- Encloses the feed slide of a scope holder; hands touch it, and it is wiped daily.
- Datum: the slide's upper end, and the back face of its bed.
- Bed and end blocks: 52.6 mm wide, 340 mm long; the blocks stand 60.3 mm high, their front corners rounded 2 mm.
- M3 threads in both sides, given as (along, height): (6, 32), (139, 5), (270, 5), (335, 32) mm.
- A fin 9 mm wide comes out through the front on the centre line and sweeps from 26 to 230 mm. The part that it carries begins 66 mm high.
- Two self-adhesive brush strips, 12 mm wide and 1.5 mm thick, are stuck inside the front, one from each side of the centre line, from 22 to 234 mm. They keep fingers out and part round the fin.
- A plug with an 11 mm nose enters the right side, seen from the front with the upper end up, at (319, 45) mm.
- It must come off without unplugging any wire inside.
- Only its own weight and knocks load it.
- 30 a year.

A cover that lifts straight off the front, once the plug is out and the part on the fin is unbolted, can be a simple channel. It is laser-cut from 1.5 mm 5052-H32 aluminium, which bends without cracking, and folded twice with 1.5 mm inside radii.

It is 340 mm long, 56 mm wide and 62 mm deep. Inside, that gives 53 mm over blocks of 52.6 mm, or 0.2 mm a side, so the screws pull the flanks flat without bowing them. The front ends 4 mm short of the moving part outside.

The slot is 11 mm wide and runs from 25 to 231 mm. That leaves 1 mm round the fin, at its sides and at both ends of travel. A fingertip can enter 11 mm and be caught as the fin nears the slot's end, so the brush strips must be stuck in before the cover goes on.

Eight 3.4 mm holes, four a side, meet the threads. One flank has a 12.5 mm hole for the plug, which reaches its socket behind the sheet, so the cover itself carries no wire. At 340 mm it is too long for our tumbler, and its edges are broken on the mill.

CAD program (build123d, mm):

```python
"""Slide cover. z runs down the slide, from its upper end at z = -268; x runs out to the front, from the back face of the bed at x = 80."""

from functools import cache
from build123d import *

class Sizes:
    """A named group of sizes."""

    def __init__(self, **sizes):
        self.__dict__.update(sizes)


CLEARANCE = {2.5: 2.9, 3: 3.4, 4: 4.5, 5: 5.5, 6: 6.6, 8: 9, 10: 11, 12: 13.5}
SLIDE = Sizes(back=80, bed=90, front=142, width=56, top=-268, bottom=72, cover=1.5, slot=11, slot_z=(-243, -37))
SLIDE_INSIDE = SLIDE.width - 2 * SLIDE.cover - 0.4
SLIDE_COVER_SCREWS = ((112, -262), (85, -129), (85, 2), (112, 67))  # x, z on each side
SLIDE_SOCKET = Sizes(at=(125, 51), d=11, thread=8, flange=(15, 3), cover_hole=12.5, cheek_x=(114, 137), cheek=7)
CUT = Mode.SUBTRACT


def facing(origin, z=(0, 0, 1), x=None):
    """A place at origin whose z, and x if given, point as told."""
    return (Plane(origin, x_dir=x, z_dir=z) if x else Plane(origin, z_dir=z)).location


def half_section(points):
    """The face of (diameter, z) points, to be revolved about z."""
    return Face(Wire.make_polygon([(d / 2, 0, z) for d, z in points]))


def spun(points):
    return Solid.revolve(half_section(points), 360, Axis.Z)


def block(x, y, z, mode=Mode.ADD):
    """A box over the ranges x, y and z; a single number is a centred width."""
    x, y, z = (sorted(v) if isinstance(v, tuple) else (-v / 2, v / 2) for v in (x, y, z))
    add(Solid.make_box(x[1] - x[0], y[1] - y[0], z[1] - z[0], Plane((x[0], y[0], z[0]))), mode=mode)


def sink(places, points):
    """Cuts a round hole of (diameter, z) points at each place."""
    tool = spun([(0, points[0][1]), *points, (0, points[-1][1])])
    add([place * tool for place in places], mode=CUT)


def drill(places, d, depth, above=0.0):
    sink(places, [(d, above), (d, -depth)])


def slide_cover_screws(half, which=range(4)):
    return [facing((SLIDE_COVER_SCREWS[k][0], way * half, SLIDE_COVER_SCREWS[k][1]), (0, way, 0)) for way in (-1, 1) for k in which]


def bent(corners, thick, radii):
    """The section of a bent sheet in XY. corners follow its right-hand face; radii are the bends' inner radii."""
    points = [Vector(*p) for p in corners]
    ways = [(b - a).normalized() for a, b in zip(points, points[1:])]
    left = [Vector(-w.Y, w.X) for w in ways]
    other = [points[0] + left[0] * thick, *(p + (a + b) * (thick / (1 + a.dot(b))) for p, a, b in zip(points[1:], left, left[1:])), points[-1] + left[-1] * thick]
    face = Face(Wire.make_polygon(points + other[::-1]))
    for k, radius in enumerate(radii):
        turns_left = ways[k].cross(ways[k + 1]).Z > 0
        for spot, r in ((points[k + 1], radius + thick * turns_left), (other[k + 1], radius + thick * (not turns_left))):
            face = face.fillet_2d(r, [face.vertices().sort_by_distance(spot)[0]])
    return face


SLIDE_COVER_CORNERS = [(x, way * SLIDE.width / 2) for x, way in ((SLIDE.back, -1), (SLIDE.front, -1), (SLIDE.front, 1), (SLIDE.back, 1))]


@cache
def make_slide_cover():
    half, t = SLIDE.width / 2, SLIDE.cover
    section = bent(SLIDE_COVER_CORNERS, t, (t, t))
    with BuildPart() as cover:
        extrude(Pos(0, 0, SLIDE.top) * section, SLIDE.bottom - SLIDE.top, dir=(0, 0, 1))
        block((SLIDE.front - 2 * t, SLIDE.front), SLIDE.slot, SLIDE.slot_z, CUT)
        drill(slide_cover_screws(half), CLEARANCE[3], t)
        drill([slide_socket_place() * Pos(0, 0, half - SLIDE_INSIDE / 2)], SLIDE_SOCKET.cover_hole, t)
    return cover.part


def slide_socket_place():
    """Where the plug meets its socket, flush with the blocks' side; x points up the slide."""
    return facing((SLIDE_SOCKET.at[0], -SLIDE_INSIDE / 2, SLIDE_SOCKET.at[1]), (0, -1, 0), (0, 0, -1))


result = make_slide_cover()
```
